An ultrasonic atomiser works only with a steady depth of liquid over its discs. This part sets that depth and lets the bath empty itself.

Datum: the bath's bottom.
- Atomiser: 27 mm high; 40 mm of liquid wanted above it.
- The pump delivers 0.4 l/min without a break while misting, and the atomiser uses 0.025 l/min. The surplus must run back to the tank below.
- When the pump stops, the bath should drain to the tank with no valve or power.
- The bottom is an 8 mm polypropylene plate with a 20.4 mm hole, on a 2 mm shelf. The joint is welded from below.
- A hose of 19.5 mm bore is pushed on underneath and clipped.
- Dilute disinfectant; 150 a year.

An open pipe does this with no moving part: its rim sets the level. Stock polypropylene pipe, 20 × 16, fits the hole, welds to the plate and stretches the hose by 0.5 mm. It is sawn to length and drilled once.

- The rim stands 27 + 40 = 67 mm above the bottom. With 50 mm of edge inside, 0.4 l/min spills over at about 2 mm of head, so the level hardly moves.
- 40 mm reach below the bottom. Plate and shelf take 10, which leaves 30 for hose and clip. The whole pipe is 107 mm long.
- A 1.5 mm hole, 2 mm above the bottom, drains the bath at rest. At full level it leaks 0.6 × 1.77 mm² × 1.1 m/s = 0.07 l/min, which the pump easily makes up. A film of 1.25 mm stays below it, and surface tension can stop the flow sooner: to push clean water out of the hole can take up to 4 × 0.072 N/m / 1.5 mm = 192 Pa, or 20 mm of depth. So up to 22 mm may stay in the bath. Try this with the disinfectant before the pipes are drilled. If too much stays, drill 2.5 mm: that leaves 12 + 2 = 14 mm in the bath at most and leaks 0.2 l/min, which the pump still makes up.

The part in FreeCAD (millimetres):

```python
"""Standpipe. Its lower end lies at z = 0, and the bath's bottom at z = 40."""

import FreeCAD as App
import Part
from FreeCAD import Vector

SHEET = 2
SHELF_Z = 668
FLOOR_T = 8
BATH_Z = SHELF_Z + SHEET + FLOOR_T
ATOMISER = (99, 27)
WATER_OVER_DISCS = 40
STANDPIPE_D = 20
STANDPIPE_BORE = 16
STANDPIPE_TAIL = 40
BLEED_D, BLEED_Z = 1.5, 2  # lets the bath run back into the tank when the pump rests; the two hold 8 litres between them
RIM_Z = BATH_Z + ATOMISER[1] + WATER_OVER_DISCS  # of the standpipe

STANDPIPE_L = STANDPIPE_TAIL + RIM_Z - BATH_Z

part = Part.makeCylinder(STANDPIPE_D / 2, STANDPIPE_L)
part = part.cut(Part.makeCylinder(STANDPIPE_BORE / 2, STANDPIPE_L))
part = part.cut(Part.makeCylinder(BLEED_D / 2, STANDPIPE_D, Vector(0, 0, STANDPIPE_TAIL + BLEED_Z), Vector(1, 0, 0)))

result = part
Part.show(result)
```
